Needed, 200 a year: a non-return valve for the water intake of a hull cleaning robot. The pump draws 4.5 litres a second up through a flat base plate into a waste bag. When it stops, the waste must stay in, even if the robot hangs on a vertical side.

Datum: the middle one of three M4 screws on the plate's upper face, with the others 80 mm to left and right. Each has a 9 mm washer. Two openings lie ahead of the screws, from 13 to 39 mm forward, and each runs from 6 to 96 mm out from the centre line.

The valve lies inside the bag, whose walls are 45 mm behind the datum, 49 mm ahead and 104 mm to each side. The bag's roof is 28 mm up. Sea water, weed and bits of shell.

Shell grit would jam a hinge, so the valve is one sheet of rubber that bends. It is cut by laser from 1.5 mm EPDM.

The sheet is 51 x 200 mm and covers both openings. It laps them by 5 mm at the front and 4 mm at the outer ends, and rests on the 12 mm bar between them. Three 4.5 mm holes along the rear edge take the screws. Between washers and openings, 8.5 mm of free rubber does the bending.

The openings total about 4,600 mm², so water enters at roughly 1 m/s and its push of about 0.5 kPa lifts the sheet. In water the rubber weighs only about 2 g, so its own springiness closes it in any attitude. Rounded corners of 4 mm keep it from catching the mesh.

The model, in FreeCAD:

```python
"""Intake flap. Lifts with the flow and keeps the waste in the bag when the pump stops.
X forward, Y to the left, Z up from the plate's upper face. The origin lies 41 mm ahead of the middle screw."""

import FreeCAD as App
import Part
from FreeCAD import Vector

CLEAR_M4 = 4.5
FLAP_X, FLAP_Y, FLAP_THICK = (-48, 3), 100, 1.5
FLAP_SCREWS = [(-41, y) for y in (-80, 0, 80)]


def pad(z, x0, x1, half_y, radius, height):
    """A level plate with rounded corners about the centre plane."""
    box = Part.makeBox(x1 - x0, 2 * half_y, height, Vector(x0, -half_y, z))
    corners = [e for e in box.Edges if e.BoundBox.XLength < 1e-3 and e.BoundBox.YLength < 1e-3]
    return box.makeFillet(radius, corners)


flap = pad(0, *FLAP_X, FLAP_Y, 4, FLAP_THICK)
holes = [Part.makeCylinder(CLEAR_M4 / 2, FLAP_THICK + 2, Vector(x, y, -1)) for x, y in FLAP_SCREWS]

result = flap.cut(holes)
Part.show(result)
```
